Please design the worm that lifts a robot's arm. It drives a bronze wheel of module 2 with 28 teeth, cut for a single-start, right-handed worm of 24 mm pitch diameter, 40 mm from the wheel's axis.

The wheel's centre line is the datum; positive is toward the motor. An angular-contact bearing, 10 x 22 x 6, is already in the case at -20 to -14 when the worm goes in. A second one, 10 x 30 x 9, sits at 26.8 to 35.8 in a wider seat and goes in with the worm. The worm enters from the motor's side through a 28.5 mm bore and is screwed past the wheel. The motor's shaft ends at 31 in a tang 4 mm thick and 6 mm wide, and needs a little freedom sideways.

The wheel sees 40 N m at its peak, in both directions. Gear grease surrounds it. 150 a year.

At 40 N m the wheel pushes along the worm with 40 / 0.028 = 1,430 N while its teeth slide. That calls for hard, smooth flanks on a tough core. C45 is turned, the thread is cut with a form tool, and the flanks are hardened before the journals are ground.

The thread is 28 mm across, so it passes the bore, and 24 mm long. At the worm's pitch line the wheel's 60 mm tip circle spans 2 x √(30² - 28²) = 21.5 mm, which the thread covers.

The two journals differ on purpose. The far one is 9.98 mm and slides into its waiting bearing as the worm is screwed in. The near one is 10.01 mm, for a bearing pressed on beforehand. Shoulders of 13.4 mm pass the thrust to either bearing.

A slot 4.2 mm wide takes the motor's tang with 0.2 mm of play, and its floor at 30.5 leaves 0.5 mm at the end. The motor therefore gives torque without bending the worm.

CAD program (FreeCAD, mm):

```python
"""Shoulder worm."""

import math
import FreeCAD as App
import Part
from FreeCAD import Vector

EDGE = 0.4  # lead-in on turned ends and shoulders
TIGHT = 0.01  # press of a bearing on its shaft and in its seat
SLIDE = 0.02  # play of a bearing ring that is clamped along its axis
MODULE, D, THREAD = 2, 24, 24
WORM_LASH = 0.1
WORM_BEARINGS = (-20, 26.8)


def worm_blank(module, d, thread):
    """The far journal slides into its bearing as the worm is screwed through the wheel; the near bearing is pressed on before."""
    far, near = WORM_BEARINGS
    far_r, near_r = (10 - SLIDE) / 2, (10 + TIGHT) / 2
    shoulder, tip, end = 13.4 / 2, d / 2 + module, 37
    # The half section, with its square outer corners chamfered
    section = [
        (0, far),
        (far_r - EDGE, far),
        (far_r, far + EDGE),
        (far_r, far + 6),
        (shoulder - EDGE, far + 6),
        (shoulder, far + 6 + EDGE),
        (shoulder, -thread / 2),
        (tip - EDGE, -thread / 2),
        (tip, -thread / 2 + EDGE),
        (tip, thread / 2 - EDGE),
        (tip - EDGE, thread / 2),
        (shoulder, thread / 2),
        (shoulder, near - EDGE),
        (shoulder - EDGE, near),
        (near_r, near),
        (near_r, end - EDGE),
        (near_r - EDGE, end),
        (0, end),
    ]
    blank = Part.Face(polygon(section)).revolve(Vector(0, 0, 0), Vector(0, 0, 1), 360)
    # The seam lies on -x, clear of the joints between the turns of the groove
    return blank.rotated(Vector(0, 0, 0), Vector(0, 0, 1), 180)


def polygon(corners):
    """Closed wire in the XZ plane from (x, z) corners."""
    points = [Vector(x, 0, z) for x, z in corners]
    return Part.makePolygon(points + points[:1])


def worm_gap(module, lash):
    """Width of a worm's groove at its root."""
    return math.pi * module / 2 + lash - 2.5 * module * math.tan(math.radians(20))


def worm_thread(module, d, lash, middle, turns):
    """One right-handed start, whose groove passes +x at middle."""
    lead, root, top = math.pi * module, d / 2 - 1.25 * module, d / 2 + 1.1 * module
    low = worm_gap(module, lash) / 2
    high = low + (top - root) * math.tan(math.radians(20))
    section = polygon([(root, -low), (top, -high), (top, high), (root, low)])
    helix = Part.makeLongHelix(lead, 2 * turns * lead, d / 2, 0)
    groove = Part.Wire(helix.Edges).makePipeShell([section], True, True)
    if groove.Volume < 0:
        groove.reverse()
    return groove.translated(Vector(0, 0, middle - turns * lead))


WORM_SLOT = (4.2, 30.5)  # width and floor of the slot in which the motor's tang floats

worm = worm_blank(MODULE, D, THREAD)
worm = worm.cut(worm_thread(MODULE, D, WORM_LASH, 0, 3))
worm = worm.cut(Part.makeBox(12, WORM_SLOT[0], 38 - WORM_SLOT[1], Vector(-6, -WORM_SLOT[0] / 2, WORM_SLOT[1])))

result = worm
Part.show(result)
```
